This wall closes the right side of a control cabinet's frame, 464 mm deep and 1796 high, against dust and splashes to IP54, and must come off without disturbing the main switch, which sits on a rail of the frame behind it. Seen from inside, from the middle of the frame, its eight screws lie 207 mm to either side at heights of ±275 and ±800; each has a captive sleeve 8 in diameter and 9 long that stands on the frame, and a foam ring, 20 wide and 10 thick, runs along the screw lines and wants at least 25% of squeeze. The switch's 10 mm shaft comes through 225 above the middle, and its handle plate, 66 square, is held by two 4.2 tapping screws at (-24, 249) and (24, 201). A bought M6 earth stud, for the strap that earths the wall, is welded to the panel's inner face at (17, 752).

The sleeves set the outer face 9 mm from the frame. With 1.5 mm sheet, 7.5 mm is left for the 10 mm foam: a squeeze of 25%.

I make the panel as a shallow pan in DC01 steel, laser cut, folded and powder coated. The earth stud, a bought piece that this model leaves out, is welded on before the coating, which must leave its thread and contact collar bare. All four edges are turned in by 8 mm, which stiffens a sheet 1790 high and hides the foam. At 458 wide it stays 3 mm inside the frame on every side. Edges this low need a narrow die. They stay 1 mm off the frame: at 9 mm they would be as deep as the sleeves are long, and a fold 0.3 mm too long would meet the frame first, hold the sheet's edge out and leave the foam there only 22% of squeeze.

The eight holes are 9 in diameter, so the sleeves pass through and the screw collars hold the sheet. The shaft gets a 13 mm hole, 1.5 mm clear all round. Only the handle plate is screwed to the panel, in two 3.2 pilot holes; with the handle and the wall's earth strap off, the wall lifts away and the switch stays wired.

The part in FreeCAD (millimetres):

```python
"""Right side panel."""

import math
import FreeCAD as App
import Part
from FreeCAD import Vector

FRAME_H = 1796
FRAME_D = 464  # 500 over doors and rear panel
SHEET = 1.5
BEND_R = {1: 1, SHEET: 2, 2: 2, 3: 3, 4: 4, 5: 5}  # inside radius for each thickness
PANEL_ROW = 25  # side panel screws, from the frame's edge
PANEL_SCREWS = (-800, -275, 275, 800)
SMALL_PILOT = 3.2
SIDE_DEPTH = 9  # from the frame to the outer face, set by the screws' sleeves
SIDE_LIP = SIDE_DEPTH - 1  # the edges stay clear of the frame, so that the sleeves alone set the foam's squeeze
SPACER_HOLE = 9
TIE_RAILS = (-675, -375, -25, 225, 550)
MAIN_SWITCH_AT = (0, TIE_RAILS[3])
HANDLE_SCREWS = [(-24, 24), (24, -24)]
Z = Vector(0, 0, 1)
BOTH = (-1, 1)


def about(at, points):
    return [(at[0] + x, at[1] + y) for x, y in points]


def holes(points, d, start, end):
    return [Part.makeCylinder(d / 2, end - start, Vector(x, y, start)) for x, y in points]


def channel(w, depth, t, length):
    """A channel along Y, centred on the origin, with its outer face on z = 0."""
    inner = BEND_R[t]
    outer = inner + t
    side = w / 2
    bend = side - outer  # x of the bends' centres
    k = math.sqrt(0.5)

    def at(x, z):
        return Vector(x, -length / 2, z)

    def line(a, b):
        return Part.LineSegment(at(*a), at(*b)).toShape()

    def arc(a, b, c):
        return Part.Arc(at(*a), at(*b), at(*c)).toShape()

    section = Part.Wire([
        line((-side, depth), (-side, outer)),
        arc((-side, outer), (-bend - outer * k, outer - outer * k), (-bend, 0)),
        line((-bend, 0), (bend, 0)),
        arc((bend, 0), (bend + outer * k, outer - outer * k), (side, outer)),
        line((side, outer), (side, depth)),
        line((side, depth), (side - t, depth)),
        line((side - t, depth), (side - t, outer)),
        arc((side - t, outer), (bend + inner * k, outer - inner * k), (bend, t)),
        line((bend, t), (-bend, t)),
        arc((-bend, t), (-bend - inner * k, outer - inner * k), (t - side, outer)),
        line((t - side, outer), (t - side, depth)),
        line((t - side, depth), (-side, depth)),
    ])
    return Part.Face(section).extrude(Vector(0, length, 0))


def relief_of(t):
    """How far a corner's relief reaches from the outer face: half a thickness past the bend."""
    return BEND_R[t] + 1.5 * t


def pan(w, h, depth, t):
    """A panel on z = 0 with four edges folded up and a relief in each corner."""
    relief = relief_of(t)
    along_y = channel(w, depth, t, h - 2 * relief)
    along_x = channel(h, depth, t, w - 2 * relief).rotated(Vector(0, 0, 0), Z, 90)
    walls = []
    for s in BOTH:
        x = s * (w - t) / 2
        walls.append(Part.makeBox(t, h, depth - relief, Vector(x - t / 2, -h / 2, relief)))
        y = s * (h - t) / 2
        width = w - 2 * t - 1
        walls.append(Part.makeBox(width, t, depth - relief, Vector(-width / 2, y - t / 2, relief)))
    return along_y.multiFuse([along_x] + walls).removeSplitter()


SIDE_SCREWS = [(s * (FRAME_D / 2 - PANEL_ROW), y) for s in BOTH for y in PANEL_SCREWS]
switch = True

panel = pan(FRAME_D - 6, FRAME_H - 6, SIDE_LIP, SHEET)
cutters = holes(SIDE_SCREWS, SPACER_HOLE, 0, SHEET)
if switch:
    cutters += holes([MAIN_SWITCH_AT], 13, 0, SHEET)
    cutters += holes(about(MAIN_SWITCH_AT, HANDLE_SCREWS), SMALL_PILOT, 0, SHEET)

result = panel.cut(cutters)
Part.show(result)
```
